This is the side wall, with the door opening, of a control cabinet that stands on a steel deck. Measure x forward from the back wall's outer face and z up from the deck.

- The back wall rises to z 660, slopes at 45° to x 255, z 915, and runs level to x 620. It is one folded sheet, and its edges meet this wall's inner face.
- From x 620 to 713 a separate roof plate covers the wall, its underside at z 913.5. One M5 screw holds it at x 645.
- At x 713 the next side panel butts on.
- M6 screws go down into the deck at x 150 and 645. All these screws lie 16 mm inside the wall's outer face.
- A fitted electrical plate, spanning x 60 to 580 and z 70 to 630, must pass straight in.
- A 6 kg door hangs at the opening's front edge. Its hinges take M4 screws at x 623.5, z 150, 180, 690 and 720.
- 360 a year.

The wall carries little more than a 6 kg door, so 1.5 mm DC01, laser-cut and folded, is enough, and it needs no tooling at 360 a year.

The opening runs from x 38 to 608 and from z 45 to 877, with its upper rear corner cut parallel to the slope. It clears the electrical plate by at least 22 mm at each side, of which the door's jamb takes 15 at the rear, and a 38 mm border stays along the back and the slope.

Three edges are folded in. The 28 mm flanges at the bottom and under the roof plate give the screws at 16 mm a flat seat clear of the bend. The 15 mm lip at x 713 stiffens the free edge where the next panel butts on. The other edges stay flat, to be welded to the back wall, and two corners are rounded by 3 mm to follow its bends.

The hinge and roof holes are sized for pressed-in nuts, because 1.5 mm is too thin for a thread.

CAD program (FreeCAD, mm):

```python
"""Door side. x = 0 lies 820 in front of the back wall's outer face, z = 0 on the deck; the wall's outer face is at y = 180."""

import math
import FreeCAD as App
import Part
from FreeCAD import Vector

SHEET_T = 1.5
CAB_REAR = -820
CAB_HALF = 180
CAB_H = 915
CAB_SLOPE = 255
CAB_SEAMS, CAB_LIP, CAB_SILL = (-107, 120), 15, 28
SILL_Y, ROOF_SCREWS = 164, (-175, -88, 101, 205)
SILL_SCREWS = {1: (-670, -175, -60, 73, 170), -1: (-790, -175, -60, 73, 170)}  # 1: on this side of the cabinet, -1: on the opposite side
ROOF_X = -200
DOOR_HINGE_X, DOOR_MARGIN, DOOR_GAP, DOOR_SILL = -212, 38, 3, 45
HINGE_Z = (165, 705)
HINGE_HOLE_X = 17
HINGE_HOLE_Z = 15
CLEARANCE = {3: 3.4, 4: 4.5, 5: 5.5, 6: 6.6, 8: 9, 12: 13.5}
UP, DOWN = Vector(0, 0, 1), Vector(0, 0, -1)
INWARD = Vector(0, -1, 0)


def outline(points):
    """A face on the wall's outer side through the (x, z) points; a third number at a corner is its radius."""
    corners = [Vector(p[0], CAB_HALF, p[1]) for p in points]
    ends, arcs = [], []
    for k, corner in enumerate(corners):
        if len(points[k]) < 3:
            ends.append((corner, corner))
            continue
        radius = points[k][2]
        back = (corners[k - 1] - corner).normalize()
        ahead = (corners[(k + 1) % len(corners)] - corner).normalize()
        half = back.getAngle(ahead) / 2
        setback = radius / math.tan(half)
        middle = corner + (back + ahead).normalize() * (radius / math.sin(half) - radius)
        first, last = corner + back * setback, corner + ahead * setback
        ends.append((first, last))
        arcs.append((k, Part.Arc(first, middle, last).toShape()))
    arcs = dict(arcs)
    edges = []
    for k in range(len(corners)):
        if k in arcs:
            edges.append(arcs[k])
        edges.append(Part.LineSegment(ends[k][1], ends[(k + 1) % len(ends)][0]).toShape())
    return Part.Face(Part.Wire(edges))


def flange(a, b, height, t):
    """Folds a flange up from the edge a-b of the wall, which lies left of that edge. It stands 2 t outside the edge."""
    start, end = Vector(a[0], CAB_HALF, a[1]), Vector(b[0], CAB_HALF, b[1])
    outward = (end - start).normalize().cross(INWARD)

    def at(out, up):
        return start + outward * out + INWARD * up

    c = math.sqrt(0.5)
    section = Part.Wire([
        Part.Arc(at(0, 0), at(2 * t * c, 2 * t * (1 - c)), at(2 * t, 2 * t)).toShape(),
        Part.LineSegment(at(2 * t, 2 * t), at(2 * t, height)).toShape(),
        Part.LineSegment(at(2 * t, height), at(t, height)).toShape(),
        Part.LineSegment(at(t, height), at(t, 2 * t)).toShape(),
        Part.Arc(at(t, 2 * t), at(t * c, 2 * t - t * c), at(0, t)).toShape(),
        Part.LineSegment(at(0, t), at(0, 0)).toShape(),
    ])
    return Part.Face(section).extrude(end - start)


def hole(at, along, d, depth):
    return Part.makeCylinder(d / 2, depth, Vector(*at), along)


BEND = 2 * SHEET_T  # what a folded edge takes of a panel
HINGE_X = DOOR_HINGE_X - DOOR_GAP / 2
TAB_Z = CAB_H - SHEET_T - BEND  # where a wall turns in under the roof plate
CLINCH = {4: (5.4, 7.9, 2), 5: (6.4, 8.7, 2)}  # hole, body, height
CLINCH_HOLE = CLINCH[4][0]


def door_outline(inset):
    """The door's opening, drawn in by inset."""
    rear, top = CAB_REAR + DOOR_MARGIN + inset, CAB_H - DOOR_MARGIN - inset
    cut = CAB_SLOPE - (DOOR_MARGIN + inset) * (2 - math.sqrt(2))
    return [(rear, DOOR_SILL + inset), (DOOR_HINGE_X - inset, DOOR_SILL + inset), (DOOR_HINGE_X - inset, top), (rear + cut, top), (rear, top - cut)]


def hinge_holes(side):
    return [hole((HINGE_X + side * HINGE_HOLE_X, CAB_HALF, z + dz), INWARD, CLINCH_HOLE, SHEET_T) for z in HINGE_Z for dz in (-HINGE_HOLE_Z, HINGE_HOLE_Z)]


def edge_holes(start, end, side=1):
    """A wall between two places is screwed to the deck through its sill, and takes the roof plate's screws in its upper flange."""
    sill = [hole((x, side * SILL_Y, 0), UP, CLEARANCE[6], SHEET_T) for x in SILL_SCREWS[side] if start < x < end]
    return sill + [hole((x, side * SILL_Y, CAB_H - SHEET_T), DOWN, CLINCH[5][0], SHEET_T) for x in ROOF_SCREWS if start < x < end]


def rear_side():
    seam = CAB_SEAMS[0] - BEND
    corners = [(CAB_REAR, BEND), (seam, BEND), (seam, TAB_Z), (ROOF_X, TAB_Z), (ROOF_X, CAB_H), (CAB_REAR + CAB_SLOPE, CAB_H, BEND), (CAB_REAR, CAB_H - CAB_SLOPE, BEND)]
    plate = outline(corners).extrude(INWARD * SHEET_T)
    return plate.multiFuse([
        flange((CAB_REAR + BEND, BEND), (seam - 1, BEND), CAB_SILL, SHEET_T),
        flange((seam, BEND + 1), (seam, TAB_Z - 1), CAB_LIP, SHEET_T),
        flange((seam - 1, TAB_Z), (ROOF_X + 2, TAB_Z), CAB_SILL, SHEET_T),
    ]).removeSplitter()


def make_door_side():
    opening = outline([(*p, 2) for p in door_outline(0)]).extrude(INWARD * SHEET_T)
    piece = rear_side().cut(opening)
    return piece.cut(hinge_holes(1) + edge_holes(CAB_REAR, CAB_SEAMS[0])).removeSplitter()


result = make_door_side()
Part.show(result)
```
